This part turns on a robot arm's waist and carries the arm and two of its drives. Sizes count from the waist axis and the waist reducer's flange face, x ahead, y left, z up. Below sits that reducer: 182 mm body, eight M10 on 204 mm. A 55 mm cable tube rises on the axis through a 78 mm seal, beside an 85 mm bearing. The waist motor stands at x −57, y 82, z 71 (95 mm pilot, four M8 on 115 mm). The shoulder axis lies across the arm at x 160, z 205; its reducer (150 mm body, sixteen M8 on 167 mm) seats at y −10 from the right, and a motor like the first at y 70. A rod post bolts on at y −40, x −152 to −91, with five M8 and two 10 mm dowels between z 123 and 153. Shoulder stops, 113 mm from their axis, take 1,500 N m; the waist drive peaks at 1,225 N m, and its 20 mm stop pin is pressed in from below at x 19, y −156. Oil mist, one lifting hook, 400 a year.

Stiffness matters most here, and mass so near the waist costs the drives little, so ductile iron beats aluminium. At 400 a year a sand pattern pays back. The body is a round plate of 172 mm radius with one upright wall, 28 mm thick, along the middle. The mould parts on that wall's mid-plane, so every pad and boss draws to one side or the other, and two cores form the gear chambers.

Reducer and motor sit on opposite faces of the wall, on one axis. An arched window over the waist lets cables out to both sides. Each reducer's seats are cut in one set-up, which keeps them true to each other.

The shoulder stops see 1,500 / 0.113 m = 13.3 kN. In front, a cast lug takes this; its top is faced, because the arm swings close over it. Behind, a bored boss takes a steel stop. An M16 thread on the crown takes the lifting eye.

The model, in build123d:

```python
"""Turret. Here z counts from the robot's foot: the waist reducer's flange face, the brief's zero, lies at z = 175."""

import functools
from math import asin, atan2, cos, degrees, dist, pi, radians, sin, tan
from typing import NamedTuple
from build123d import *

class Holes(NamedTuple):
    """Like holes in one face. way: where the face looks; level: its place on that axis; spots: the other two coordinates."""
    way: str
    level: float
    spots: list
    d: float
    depth: float
    kind: str = "drill"  # drill, tap, ream, bore (H7) or pocket
    through: bool = False
    sink: tuple = (0, 0)  # counterbore: diameter, depth
    lead: float = 0  # chamfer at the mouth
    pitch: float = 0  # if the thread isn't coarse
    turn: float = 0  # of the face, about z
    point: float = 140  # of the drill


class Flat(NamedTuple):
    """A milled face: the stock over it is taken off inside the outline."""
    way: str
    level: float
    outline: list
    stock: float


class Reducer(NamedTuple):
    """Two-stage cycloidal reducer; heights count from the output face."""
    od: float
    body: float
    hub: float
    bore: float
    flange: tuple
    length: float
    crank_r: float
    sun_r: float
    lobes: int
    case_spots: list
    case_screw: float
    hub_spots: list
    hub_screw: float


class Motor(NamedTuple):
    """Servo motor; stator, brake and encoder end at these heights over the flange."""
    frame: float
    pilot: float
    pcd: float
    screw: float
    flange: float
    shaft: float
    shaft_length: float
    key: float
    stator: float
    brake: float
    encoder: float
    socket: float


def polar(r, angle, centre=(0, 0)):
    return centre[0] + r * cos(radians(angle)), centre[1] + r * sin(radians(angle))


def beside(r, angle, left, centre=(0, 0)):
    """The point that lies r along a ray, and this far to the left of it."""
    return polar(left, angle + 90, polar(r, angle, centre))


def ring(r, count, first=0, centre=(0, 0)):
    return [polar(r, first + 360 * k / count, centre) for k in range(count)]


def corners(u, v, centre=(0, 0)):
    return [(centre[0] + a * u, centre[1] + b * v) for a, b in ((1, 1), (-1, 1), (-1, -1), (1, -1))]


def oblong(u0, v0, u1, v1, r):
    """Outlines are belts laid anticlockwise round circles (u, v, radius); a negative radius is a hollow."""
    return [(u0 + r, v0 + r, r), (u1 - r, v0 + r, r), (u1 - r, v1 - r, r), (u0 + r, v1 - r, r)]


def rounded(*points):
    """The outline of an anticlockwise polygon whose corners (u, v, radius) are rounded."""
    circles = []
    for before, (u, v, r), after in zip(points[-1:] + points[:-1], points, points[1:] + points[:1]):
        into, out = atan2(v - before[1], u - before[0]), atan2(after[1] - v, after[0] - u)
        turn = (out - into + pi) % (2 * pi) - pi
        r = r if turn > 0 else -r
        circles.append((*polar(r / cos(turn / 2), degrees(into + turn / 2) + 90, (u, v)), r))
    return circles


def stop_lug(angle, side, points, centre=(0, 0)):
    """The outline of a stop whose face is parallel to a ray, and whose back lies to that side; points: along the ray, back from it, corner radius."""
    return rounded(*[(*beside(r, angle, side * back, centre), corner) for r, back, corner in points][::side])


SHOULDER = (160, 380)  # height of the axis
CENTRE = [(0, 0)]
DRAFT = 1.5
STOCK = 3
PITCH = {3: 0.5, 4: 0.7, 5: 0.8, 6: 1, 8: 1.25, 10: 1.5, 12: 1.75, 16: 2}
GLAND = (1.55, 2.7)
ZERO_PIN = 6  # each axis is zeroed with a pin in two H7 holes, one on each side of the joint
PAD = (28, 18, 8)
WAIST_GEAR = Reducer(222, 182, 152, 60, (31, 51), 60, 57, 43, 51, ring(102, 8, 12.5), 10, [polar(59, a + b) for a in (0, 120, 240) for b in (-22, 0, 22)], 10)
SHOULDER_GEAR = Reducer(183, 150, 126, 24, (20, 40), 58, 42, 10.5, 39, ring(83.5, 16, 11.25), 8,
                        [polar(r, a + k * b) for a in (0, 120, 240) for r, b in ((46, 19), (31, 28)) for k in (-1, 0, 1)], 8)
BIG_MOTOR = Motor(100, 95, 115, 8, 12, 22, 45, 6, 150, 205, 243, 27)
SLEEVE_BEARING = (65, 85, 10)
MOTOR_SPIGOT = 3
MODULE = 2
PINION_TEETH = 22
WHEEL_TEETH = 78
DRUM_TOP = 172
DECK = 124
STOP_R, STOP_ANGLE = 157, -83
BASE_ZERO = Holes("+Z", DRUM_TOP, [polar(125, 45)], ZERO_PIN, 10, "ream", lead=0.5)
SADDLE_PITCH = 38
PLATE_R, PLATE_TOP, PLATE_UNDER, SKIRT_R = 172, 232, 216, 135
TURRET_SOLE = DECK + WAIST_GEAR.flange[1]
PAD_TOP, WALL = 246, 14
WALL_OUTLINE = [(-140, 228, 10), (156, 228, 10), (*SHOULDER, 98), (213, 0, 480), (-138, 316, 12)]
WALL_WINDOW = rounded((-92, 215, 6), (47, 215, 6), (47, 352, 22), (0, 360, 50), (-92, 295, 20))
POST_PAD = oblong(-152, 220, -91, 340, 8)
DOG_R, DOG_OUTLINE = 177, rounded((-2, 169, 8), (42, 169, 8), (126, 224, 4), (-58, 224, 4))
WAIST_MOTOR_AT, WAIST_MOTOR_TURN = polar(MODULE * (PINION_TEETH + WHEEL_TEETH) / 2, 125), 105  # so turned, its screw holes keep clear of the seats on the waist axis
SHOULDER_FACE, SHOULDER_MOTOR_FACE = -50, 70
SHOULDER_SEAT = SHOULDER_FACE + SHOULDER_GEAR.flange[1]
SHOULDER_BACK = 36
BUFFER_R = 113
BUFFER_RAYS = (161, -10)
BUFFER_TOP = -33
FRONT_STOP = stop_lug(BUFFER_RAYS[1], -1, [(97, PAD[2], 1), (129, PAD[2], 2), (129, 32, 5), (86, 50, 3)], SHOULDER)
FRONT_STOP_TOP = Flat("-Y", BUFFER_TOP, [(SHOULDER[0] + x, SHOULDER[1] - 44, 26) for x in (75, 125)], STOCK)  # faced, since the lower arm swings over it
FRONT_STOP_EAR = stop_lug(BUFFER_RAYS[1], -1, [(80, PAD[2] + 1, 1), (128, PAD[2] + 1, 2), (128, 32, 5), (40, 100, 3)], SHOULDER)
POST_BACK = -40
NEAR_SADDLE, FAR_SADDLE = (-15, -120), (20, 148)
TURRET_FACE = Flat("-Z", TURRET_SOLE, [(0, 0, PLATE_R + 6)], 8)
CHAMBER_ROOF = 217
WAIST_SEAT = Holes("-Z", TURRET_SOLE, CENTRE, WAIST_GEAR.body, 11, "bore", lead=1)
SLEEVE_SEAT = Holes("-Z", CHAMBER_ROOF, CENTRE, SLEEVE_BEARING[1], SLEEVE_BEARING[2] + 0.3, "bore", lead=0.5)  # the upper bearing floats
TUBE_SEAL_SEAT = Holes("-Z", CHAMBER_ROOF + SLEEVE_SEAT.depth, CENTRE, 78, 8.7, "bore", lead=0.5)
TUBE_MOUTH = Holes("-Z", TUBE_SEAL_SEAT.level + TUBE_SEAL_SEAT.depth, CENTRE, 60, 5, "pocket")
GROMMET_SEAT = Holes("-Z", TUBE_MOUTH.level + TUBE_MOUTH.depth, CENTRE, 50, 10, "pocket", True)
WAIST_TAPS = Holes("-Z", TURRET_SOLE, WAIST_GEAR.case_spots, 10, 18, "tap")
STOP_SOCKET = Holes("-Z", TURRET_SOLE, [polar(STOP_R, STOP_ANGLE)], 20, 40, "bore", lead=0.5)
TURRET_ZERO = Holes("-Z", TURRET_SOLE, BASE_ZERO.spots, ZERO_PIN, 22, "ream", True)
TURRET_ZERO_WAY = Holes("+Z", PLATE_TOP + 2, BASE_ZERO.spots, 10, PLATE_TOP + 2 - TURRET_SOLE - TURRET_ZERO.depth)
MOTOR_PADS = [Flat("+Z", PAD_TOP, oblong(*box, 26), 6) for box in ((-150, 21, -30, 172), (-84, 28, 12, 172))]
SADDLE_PADS = [Flat("+Z", PAD_TOP, [(x - 34, y, 26), (x + 14, y, 26)], 6) for x, y in (NEAR_SADDLE, FAR_SADDLE)]
WAIST_PILOT = Holes("+Z", PAD_TOP, [WAIST_MOTOR_AT], BIG_MOTOR.pilot, MOTOR_SPIGOT + GLAND[0], "bore")  # an O-ring lies under the spigot
PINION_ROOM = Holes("+Z", PAD_TOP - WAIST_PILOT.depth, [WAIST_MOTOR_AT], 54, 52.5, "pocket")
WAIST_MOTOR_TAPS = Holes("+Z", PAD_TOP, ring(BIG_MOTOR.pcd / 2, 4, WAIST_MOTOR_TURN - 45, WAIST_MOTOR_AT), 8, 15, "tap")
TURRET_SADDLE_TAPS = Holes("+Z", PAD_TOP, [(x + s * SADDLE_PITCH / 2, y) for x, y in (NEAR_SADDLE, FAR_SADDLE) for s in (-1, 1)], 5, 11, "tap")
WAIST_GREASE = Holes("-Z", CHAMBER_ROOF, [(30, -70), (-62, -44)], 10, PLATE_TOP + 4 - CHAMBER_ROOF, "tap", True, pitch=1)
SHOULDER_RECESS = Holes("-Y", -WALL, [SHOULDER], SHOULDER_GEAR.od + 3, WALL + SHOULDER_SEAT, "pocket")
SHOULDER_BORE = Holes("-Y", SHOULDER_SEAT, [SHOULDER], SHOULDER_GEAR.body, 32, "bore", lead=1)
SHOULDER_THROAT = Holes("-Y", SHOULDER_SEAT + SHOULDER_BORE.depth, [SHOULDER], 47, 28, "bore", True)  # the motor's seat is centred on it
ARCH_TAP = Holes("-Y", -WALL, [(-40, 352)], 8, 17, "tap")  # for a user's cable clamp
SHOULDER_TAPS = Holes("-Y", SHOULDER_SEAT, [(SHOULDER[0] + u, SHOULDER[1] + v) for u, v in SHOULDER_GEAR.case_spots], 8, 17, "tap")
REAR_STOP_HEAD, STOP_COLLAR = 28, (40, 2)
REAR_STOP_AT = beside(BUFFER_R, BUFFER_RAYS[0], PAD[2] + REAR_STOP_HEAD / 2, SHOULDER)
REAR_STOP_SEAT = Holes("-Y", -WALL, [REAR_STOP_AT], STOP_COLLAR[0] + 1, STOP_COLLAR[1], "pocket")
REAR_STOP_SOCKET = Holes("-Y", REAR_STOP_SEAT.depth - WALL, [REAR_STOP_AT], 28, SHOULDER_BACK + WALL - REAR_STOP_SEAT.depth, "bore", True, lead=0.5)
SHOULDER_ZERO_R = 110
SHOULDER_ZERO = Holes("-Y", -WALL, [polar(SHOULDER_ZERO_R, 90, SHOULDER)], ZERO_PIN, 2 * WALL, "ream", True)
POST_SEAT = Flat("-Y", POST_BACK, oblong(-182, 283, -60, 355, 26), STOCK)
POST_SPOTS = [(-134, 328), (-108, 328), (-139, 298), (-121, 298), (-103, 298)]
POST_DOWEL_SPOTS = [(-137, 313), (-105, 313)]
POST_DOWEL = (10, 40)
POST_TAPS = Holes("-Y", POST_BACK, POST_SPOTS, 8, 16, "tap")
POST_DOWEL_SEATS = Holes("-Y", POST_BACK, POST_DOWEL_SPOTS, POST_DOWEL[0], POST_DOWEL[1] / 2 + 1, "ream", lead=0.5)
SHOULDER_MOTOR_PAD = Flat("+Y", SHOULDER_MOTOR_FACE, [(*SHOULDER, 80)], STOCK)
SHOULDER_PILOT = Holes("+Y", SHOULDER_MOTOR_FACE, [SHOULDER], BIG_MOTOR.pilot, 4, "bore", lead=0.5)
SHOULDER_SEAL_SEAT = Holes("+Y", SHOULDER_MOTOR_FACE - 4, [SHOULDER], 52, 16, "bore", lead=1)
SHOULDER_MOTOR_TAPS = Holes("+Y", SHOULDER_MOTOR_FACE, ring(BIG_MOTOR.pcd / 2, 4, 45, SHOULDER), 8, 15, "tap")
SHOULDER_GREASE = Holes("-Y", SHOULDER_SEAT + 32, ring(66, 2, 90, SHOULDER), 10, SHOULDER_BACK - SHOULDER_SEAT - 32, "tap", True, pitch=1)
LIFT_AT, LIFT_BOSS = (128, 6), (50, 40)  # for an eye bolt DIN 580 M16, which is taken out before work
LIFT_TAP = Holes("+Z", 496, [LIFT_AT], 16, 30, "tap", sink=(36, 2))  # over the centre of mass with the tool off, the arm straight ahead, leaning 40 degrees, and the forearm hanging
WAYS = {"+X": (1, 0, 0), "-X": (-1, 0, 0), "+Y": (0, 1, 0), "-Y": (0, -1, 0), "+Z": (0, 0, 1), "-Z": (0, 0, -1)}


def spot(way, level, u=0, v=0):
    return Vector({"X": (level, u, v), "Y": (u, level, v), "Z": (u, v, level)}[way[-1]])


def facing(way, level, u=0, v=0):
    """A place on a face, with z out of it."""
    return Plane(spot(way, level, u, v), x_dir=(0, 1, 0) if way[1] == "X" else (1, 0, 0), z_dir=WAYS[way]).location


def outward(way):
    return 1 if way[0] == "+" else -1


def belt(outline, grow=0):
    """The arcs of an outline as (start, middle, end, centre, radius); straight lines join them."""
    circles = [(u, v, r + grow) for u, v, r in outline]
    normals = [degrees(atan2(b[1] - a[1], b[0] - a[0]) + asin((a[2] - b[2]) / dist(a[:2], b[:2]))) - 90 for a, b in zip(circles, circles[1:] + circles[:1])]
    arcs = []
    for (u, v, r), first, last in zip(circles, normals[-1:] + normals[:-1], normals):
        sweep = (last - first) % 360 if r > 0 else -((first - last) % 360)
        arcs.append((*(polar(r, first + f * sweep, (u, v)) for f in (0, 0.5, 1)), (u, v), r))
    return arcs


def rim(outline, axis, level, grow=0):
    if len(outline) == 1:
        u, v, r = outline[0]
        return Wire.make_circle(r + grow, Plane(facing("+" + axis[-1], level, u, v)))
    arcs = [[spot(axis, level, *p) for p in arc[:3]] for arc in belt(outline, grow)]
    return Wire([edge for arc, after in zip(arcs, arcs[1:] + arcs[:1]) for edge in (Edge.make_three_point_arc(*arc), Edge.make_line(arc[2], after[0]))])


def prism(outline, axis, start, end, grow=0):
    return Solid.extrude(Face(rim(outline, axis, start, grow)), spot(axis, end - start))


def drafted(outline, axis, start, end, edge=0, draft=DRAFT, grow=0):
    """An outline drawn from start to end with foundry draft, its far edge rounded."""
    body = Solid.make_loft([rim(outline, axis, start, grow), rim(outline, axis, end, grow - abs(end - start) * tan(radians(draft)))], ruled=True)
    top = body.faces().sort_by(Axis((0, 0, 0), spot(axis, end - start)))[-1]
    return body.fillet(edge, top.edges()) if edge else body


def parted(outline, axis, low, parting, high, edge=0, grow=0):
    """The same to both sides of a parting."""
    return drafted(outline, axis, parting, low, edge, grow=grow).fuse(drafted(outline, axis, parting, high, edge, grow=grow))


def window(outline, axis, low, parting, high):
    """A cast opening, narrowest at the parting."""
    return drafted(outline, axis, parting, low, draft=-2).fuse(drafted(outline, axis, parting, high, draft=-2))


def blended(body, boss, r):
    """Two cast shapes with a fillet where they meet."""
    whole = body + boss
    return whole.fillet(r, new_edges(body, boss, combined=whole))


def half_section(points):
    """The sketch of a round piece: (radius, z) all the way round."""
    with BuildSketch(Plane.XZ) as sketch:
        Polygon(*points, align=None)
    return sketch.sketch


def pilot(holes):
    """Diameter and depth of what is drilled before a tap or a reamer."""
    if holes.kind == "ream":
        return holes.d - (0.2 if holes.d < 13 else 0.5), holes.depth + 1
    pitch = holes.pitch or PITCH[holes.d]
    return round(holes.d - pitch + 0.01, 1), holes.depth + 2 * pitch


def hole_profile(holes):
    """(radius, depth) down one hole, from its mouth to its axis."""
    r, (sink_d, sink_depth) = holes.d / 2, holes.sink
    points = [(sink_d / 2, 0), (sink_d / 2, sink_depth), (r, sink_depth)] if sink_d else [(r + holes.lead, 0), (r, holes.lead)] if holes.lead else [(r, 0)]
    points.append((r, holes.depth))
    if holes.through or holes.kind in ("bore", "pocket"):
        return points + [(0, holes.depth)]
    if holes.kind != "drill":
        d, depth = pilot(holes)
        points += [(d / 2, holes.depth), (d / 2, depth)]
    return points + [(0, points[-1][1] + points[-1][0] / tan(radians(holes.point / 2)))]


def machined(*features):
    """What the cutters take out for these holes and faces."""
    cuts = []
    for f in features:
        if isinstance(f, Flat):
            cuts.append(prism(f.outline, f.way, f.level, f.level + outward(f.way) * (f.stock + 0.5)))
        else:
            cutter = Solid.revolve(Face(Wire.make_polygon([(0, 0, 0), *((r, 0, -z) for r, z in hole_profile(f))])), 360, Axis.Z)
            cuts += [Rot(0, 0, f.turn) * facing(f.way, f.level, *p) * cutter for p in f.spots]
    return cuts


def turret_rooms(reach=0):
    """The cored gear chambers of waist and shoulder."""
    r = WAIST_GEAR.body / 2 - STOCK
    with BuildPart() as waist:
        revolve(half_section([(0, 165 - reach), (r, 165 - reach), (r, CHAMBER_ROOF), (0, CHAMBER_ROOF)]), Axis.Z)
        fillet(waist.edges().sort_by(Axis.Z)[-1], 3)
    with BuildPart() as shoulder:
        add(prism([(*SHOULDER, SHOULDER_GEAR.body / 2 - STOCK)], "Y", -WALL - reach, SHOULDER_SEAT + SHOULDER_BORE.depth - STOCK))
        add(prism([(*SHOULDER, 22)], "Y", 0, SHOULDER_MOTOR_FACE + STOCK + reach))
    return [waist.part, shoulder.part]


@functools.cache
def turret_body():
    with BuildPart() as body:
        revolve(half_section([(0, TURRET_SOLE - 8), (SKIRT_R - 7, TURRET_SOLE - 8), (SKIRT_R, TURRET_SOLE + 11), (SKIRT_R, PLATE_UNDER + 5), (82, PLATE_UNDER + 5), (41, PAD_TOP + 2.5), (0, PAD_TOP + 4)]), Axis.Z)
        for s in (-1, 1):
            add(drafted(oblong(-200, 150, 200, TURRET_SOLE - 5.5, 1), "Y", 0, s * 180, draft=-1.1), mode=Mode.SUBTRACT)
            plate = drafted(oblong(-200, PLATE_UNDER - 2.5, 200, PLATE_TOP + 2.5, 5), "Y", 0, s * 180, draft=1.1) & Solid.make_cylinder(PLATE_R, 300)
            add(plate.fillet(5, [e for e in plate.edges() if e.length > 3 * PLATE_R]))
        add(drafted(DOG_OUTLINE, "Y", 0, -DOG_R - 3, draft=1) & Solid.make_cone(DOG_R + 1, PLATE_R - 1, 68, Plane.XY.offset(TURRET_SOLE - 10)))  # stop dog
        wall = parted(WALL_OUTLINE, "Y", -WALL, 0, WALL, 5).cut(window(WALL_WINDOW, "Y", -WALL - 1, 0, WALL + 1))
        add(wall.cut(*[drafted(WALL_WINDOW, "Y", s * (WALL - 4), s * (WALL + 1), draft=-40) for s in (-1, 1)]))
        add(drafted(FRONT_STOP, "Y", 0, BUFFER_TOP - STOCK))
        add(parted(FRONT_STOP_EAR, "Y", -WALL, 0, WALL))
        add(drafted([(*REAR_STOP_AT, REAR_STOP_SOCKET.d)], "Y", 0, SHOULDER_BACK, 3))  # boss for the rear stop's shank
        (x0, x1), (y0, y1) = ((middle - size / 2, middle + size / 2) for middle, size in zip(LIFT_AT, LIFT_BOSS))
        add(parted(oblong(x0, 440, x1, LIFT_TAP.level, 3), "Y", y0, 0, y1))  # lifting boss
        add(parted([(*polar(r, 90, SHOULDER), 10) for r in (90, SHOULDER_ZERO_R)], "Y", -WALL, 0, WALL, 3))  # ear for the zeroing pin
        add(blended(drafted([(*SHOULDER, 96)], "Y", 0, SHOULDER_BACK, 8), drafted([(*p, 14) for p in corners(41, 41, SHOULDER)], "Y", 1, SHOULDER_MOTOR_FACE + STOCK), 5))
        add(drafted(POST_PAD, "Y", 0, POST_BACK - STOCK))
        add(drafted(oblong(-124, 222, 10, PAD_TOP + 5, 7), "Y", 0, 146, 2, draft=1) & Solid.make_cylinder(PLATE_R - 6, 300))  # pads for the waist motor and the saddles
        for (x, y), side in ((NEAR_SADDLE, -1), (FAR_SADDLE, 1)):
            add(drafted(oblong(x - 30, 222, x + 30, PAD_TOP + 5, 7), "Y", 0, y + 12 * side, 2, draft=1))
    return body.part


with BuildPart() as turret:
    add(turret_body())
    add(turret_rooms(), mode=Mode.SUBTRACT)
    add(machined(TURRET_FACE, *MOTOR_PADS, POST_SEAT, FRONT_STOP_TOP, SHOULDER_MOTOR_PAD, SHOULDER_RECESS), mode=Mode.SUBTRACT)
    add(machined(*SADDLE_PADS, WAIST_SEAT, SLEEVE_SEAT, TUBE_SEAL_SEAT, TUBE_MOUTH, GROMMET_SEAT, TURRET_ZERO_WAY, WAIST_PILOT, PINION_ROOM, SHOULDER_BORE, SHOULDER_THROAT, SHOULDER_PILOT, SHOULDER_SEAL_SEAT, REAR_STOP_SEAT), mode=Mode.SUBTRACT)
    add(machined(WAIST_TAPS, WAIST_MOTOR_TAPS, TURRET_SADDLE_TAPS, WAIST_GREASE, SHOULDER_TAPS, ARCH_TAP, POST_TAPS, SHOULDER_MOTOR_TAPS, SHOULDER_GREASE, LIFT_TAP), mode=Mode.SUBTRACT)
    add(machined(STOP_SOCKET, REAR_STOP_SOCKET, POST_DOWEL_SEATS, TURRET_ZERO, SHOULDER_ZERO), mode=Mode.SUBTRACT)

result = turret.part
```
